Datum for all sizes: the case's centre in plan and its underside, z up, in mm.
- The piece closes a small servo case from below and supports its control board.
- The shell above ends at z 8.3, where it measures 28.3 x 14.2. It has a rebate 0.5 high, set in 0.49 from a 28.5 x 14.4 outline. The rebate stops for 5.0 across the middle of the +x end, where the full wall comes down to z 8.3 and presses on the grommet.
- Four 1.4 screws rise through x ±12.55, y ±5.5. Their heads are 2.5 across and 0.5 high, and must not stand out.
- Board: 25.8 x 11.9 x 0.8, underside z 2.2, corners notched by 2.3. Posts press on its top at x 9.3, near both long edges.
- A soft lead grommet leaves through the +x end wall, centred on y 0, z 7. Its free neck is 5.6 x 3.0 and wants 0.2 of squeeze on every side.
- Dry surroundings, humid air.
- Quantity: 100,000 a year.

This is a drafted tray that pulls straight off its core. PA6-GF30 keeps it stiff at 0.9 mm walls and a 0.8 mm floor, and bears the pull of the screw heads.

- Each corner has a notch 0.7 mm deep, so a 0.5 mm head sits 0.2 mm inside the underside. The head bears on the foot of a screw boss, which is solid round its hole up to z 8.8. Round the boss the floor steps up to 1.7 mm, which leaves 1 mm of plastic round the notch.
- A spigot 0.5 mm high enters the rebate above, with 0.06 mm on each side, and locates the shells.
- Four ledges reach 0.95 mm under the board's long edges. Two stand right below the posts, so pressing there does not bend the board. They end 0.05 mm short of it, so the case closes on its seam first.
- The grommet's notch is 5.2 mm wide and 2.6 mm deep from the seam. With the shell above closing it, the neck is squeezed by 0.2 mm all round.

The part in CadQuery (millimetres):

```python
"""Bottom shell."""

from math import radians, tan
import cadquery as cq

LENGTH, WIDTH, CORNER_R = 28.5, 14.4, 1.3
LOWER_SEAM = 8.3
UPPER_SEAM = 17.5
SEAM_BREAK = 0.1
EDGE_R = 0.2
DRAFT = 0.6
NOTCH_L, NOTCH_H = 3.1, 0.7  # corner notches for the screw heads
OUTPUT_X = 7.1
WALL = 1.0
RIB = 0.8
FLOOR_T = 0.8
ROOT_R = 0.25
LAP_INSET, LAP_H = 0.55, 0.5  # spigot and rebate at both seams
SCREW_INSET = 1.7
SCREW_HOLE_D = 1.65
CORNER_BOSS_R = 1.5
DECK_Z = 15.0
POT_RIB_X = 2.2
BOARD_RIB_X, BOARD_RIB_Y, BOARD_RIB_GAP = -0.5, 5.0, 0.05  # ledges under the board's edges; two posts hold it down on the outer pair
MOTOR_L = 12
POST_X = OUTPUT_X + POT_RIB_X
BOARD_T = 0.8
BOARD_TOP = DECK_Z - MOTOR_L
BOARD_Z = BOARD_TOP - BOARD_T
LEAD_Z = 7.0
GROMMET_NECK_W = 5.2
GROMMET_R = 0.8
GROMMET_NECK_H = 2 * (LOWER_SEAM - LEAD_Z)
SLOPE = tan(radians(DRAFT))
WAIST = (UPPER_SEAM - LOWER_SEAM) * SLOPE  # what the draft takes off each side between the seams
SCREW_X, SCREW_Y = LENGTH / 2 - SCREW_INSET, WIDTH / 2 - SCREW_INSET
CORNERS = [(sx * SCREW_X, sy * SCREW_Y) for sx in (-1, 1) for sy in (-1, 1)]
GROMMET_X = LENGTH / 2 - WALL


def level(z):
    return cq.Workplane("XY", origin=(0, 0, z))


def outline(inset=0.0):
    """The case's plan, drawn in by inset all round."""
    return (
        cq.Sketch()
        .rect(LENGTH - 2 * inset, WIDTH - 2 * inset)
        .vertices()
        .fillet(CORNER_R - inset)
    )


def corner_squares(half, r):
    """Rounded squares centred on the case's four corners."""
    return (
        cq.Sketch()
        .rarray(LENGTH, WIDTH, 2, 2)
        .rect(2 * half, 2 * half)
        .reset()
        .vertices()
        .fillet(r)
    )


def room(mouth, floor, boss_r=CORNER_BOSS_R):
    """A shell's hollow, drafted from its mouth down to its floor, with a screw boss joined into each corner."""
    root_r = boss_r + (mouth - floor) * SLOPE  # the bosses widen towards the floor
    bosses = (
        level(floor)
        .placeSketch(corner_squares(SCREW_INSET + root_r, root_r))
        .extrude(mouth - floor, taper=DRAFT)
    )
    return (
        level(mouth)
        .rect(LENGTH - 2 * WALL, WIDTH - 2 * WALL)
        .extrude(floor - mouth, taper=DRAFT)
        .cut(bosses)
        .faces("<Z")
        .edges()
        .fillet(ROOT_R)
    )


spigot_top = LOWER_SEAM + LAP_H

# body, drafted down from the lower seam, with the spigot for the middle shell
body = (
    level(LOWER_SEAM)
    .placeSketch(outline(WAIST))
    .extrude(-LOWER_SEAM, taper=DRAFT)
    .faces("<Z")
    .edges()
    .fillet(EDGE_R)
    .faces(">Z")
    .edges()
    .chamfer(SEAM_BREAK)
)
spigot = (
    level(LOWER_SEAM)
    .placeSketch(outline(LAP_INSET))
    .extrude(LAP_H)
    .faces(">Z")
    .edges()
    .chamfer(SEAM_BREAK)
)
shell = body.union(spigot)

# board room, with a step over each corner notch
step = NOTCH_H + WALL
shell = shell.cut(room(spigot_top, step))
shell = shell.cut(room(spigot_top, FLOOR_T, boss_r=CORNER_BOSS_R + RIB))

# ledges under the board, two of them beneath the middle shell's posts
ledge_l = WIDTH / 2 - WALL / 2 - BOARD_RIB_Y
ledges = (
    level(FLOOR_T)
    .pushPoints([(x, side * (BOARD_RIB_Y + ledge_l / 2)) for x in (BOARD_RIB_X, POST_X) for side in (-1, 1)])
    .rect(RIB, ledge_l)
    .extrude(BOARD_Z - BOARD_RIB_GAP - FLOOR_T)
)
shell = shell.union(ledges)

# corner notches and screw holes
notches = level(0).placeSketch(corner_squares(NOTCH_L, NOTCH_L - SCREW_INSET)).extrude(NOTCH_H)
holes = level(0).pushPoints(CORNERS).circle(SCREW_HOLE_D / 2).extrude(spigot_top)
shell = shell.cut(notches).cut(holes)

# notch for the grommet
grommet = (
    cq.Workplane("YZ", origin=(GROMMET_X - WALL, 0, LOWER_SEAM))
    .rect(GROMMET_NECK_W, 2 * GROMMET_NECK_H)
    .extrude(3 * WALL)
    .edges("|X")
    .fillet(GROMMET_R)
)
result = shell.cut(grommet)
```
